- Joins the two guide blocks on one rail of a robot's lift and carries one side of the carriage. The rails stand 168 mm apart.
- Datum: midway between the blocks, on their mounting faces; z up, y toward the carriage.
- Blocks: 44 mm wide, 78 mm pitch, M5 threads 7 deep at x ±16, z ±21 and ±57.
- Carriage: a flat wing at y 16, 44 mm wide, z -16 to 24. It has clearance holes for M6 at x ±8, z -6 and 14, and a slip hole for a 5 mm dowel at x 0, z 4. Its screws are driven from behind.
- Loads on each plate with the lift at half a g: a tipping moment of (55 x 1.5 + 380 x 0.112) / 2 = 62.5 N m, and 98 / 0.168 = 583 N square to the plate from the arm's turning drive. A runaway on to the lift's bumpers loads it more.
- 800 a year.

Blocks and carriage have different hole patterns, and the block screws must be tight before the carriage covers two of them. A flat plate in between solves both.

It is 44 x 132 x 16 mm. Eight counterbores, 6 mm deep, sink the 5 mm heads of the M5 screws; the two at z 21 lie partly under the wing, so proud heads would hold it off. Four M6 threads go right through, and a tight hole takes the dowel that fixes the wing's place.

Each block takes up to 62.5 / 0.078 + 583 / 2 = 1,090 N. Through the inner counterbores, 18 mm from the block's middle, that gives 1,090 x 18 / (25 x 16² / 6) = 18 MPa, little for 6061-T6; a runaway is to be tested.

The plate is milled: outline and all holes from the carriage's side, then the other face parallel to it. If the faces weren't parallel, the carriage would strain the rails.

The part in CadQuery (millimetres):

```python
"""Slide plate. Here y = 0 is the face toward the carriage; the brief's datum, on the blocks' mounting faces, lies at y = -16."""

import cadquery as cq

CLEAR = {2: 2.4, 2.5: 2.9, 3: 3.4, 4: 4.5, 5: 5.5, 6: 6.6, 8: 9, 10: 11}
COUNTERBORE = {3: 6, 4: 7.5, 5: 9.5, 6: 11}
PRESS = 0.04


def grid(us, vs):
    return [(u, v) for u in us for v in vs]


def about(middle, size):
    return (middle - size / 2, middle + size / 2)


# Hole positions are (z, x), as on the "ZX" workplane
BLOCK_W = 44
BLOCK_MID = 115
BLOCK_PITCH = 78
BLOCK_HOLES = grid(about(0, 36), about(0, 32))
CARRIAGE_Z = (99, 139)
CARRIAGE_MID = sum(CARRIAGE_Z) / 2
SLIDE_T, SLIDE_L = 16, 132
SLIDE_SINK = 6
SLIDE_HOLES = [(z + end, x) for end in about(0, BLOCK_PITCH) for z, x in BLOCK_HOLES]
WING_HOLES = grid(about(0, 20), about(0, 16))
DOWEL_D = 5
DOWEL_TIGHT = DOWEL_D - PRESS / 2


plate = (
    cq.Workplane("ZX")
    .rect(SLIDE_L, BLOCK_W)
    .extrude(-SLIDE_T)
    .edges("|Y")
    .fillet(3)
)

result = (
    plate
    .copyWorkplane(cq.Workplane("ZX"))
    .pushPoints(SLIDE_HOLES)
    .cboreHole(CLEAR[5], COUNTERBORE[5], SLIDE_SINK)
    .copyWorkplane(cq.Workplane("ZX", origin=(0, 0, CARRIAGE_MID - BLOCK_MID)))
    .pushPoints(WING_HOLES)
    .hole(6)
    .pushPoints([(0, 0)])
    .hole(DOWEL_TIGHT)
)
```
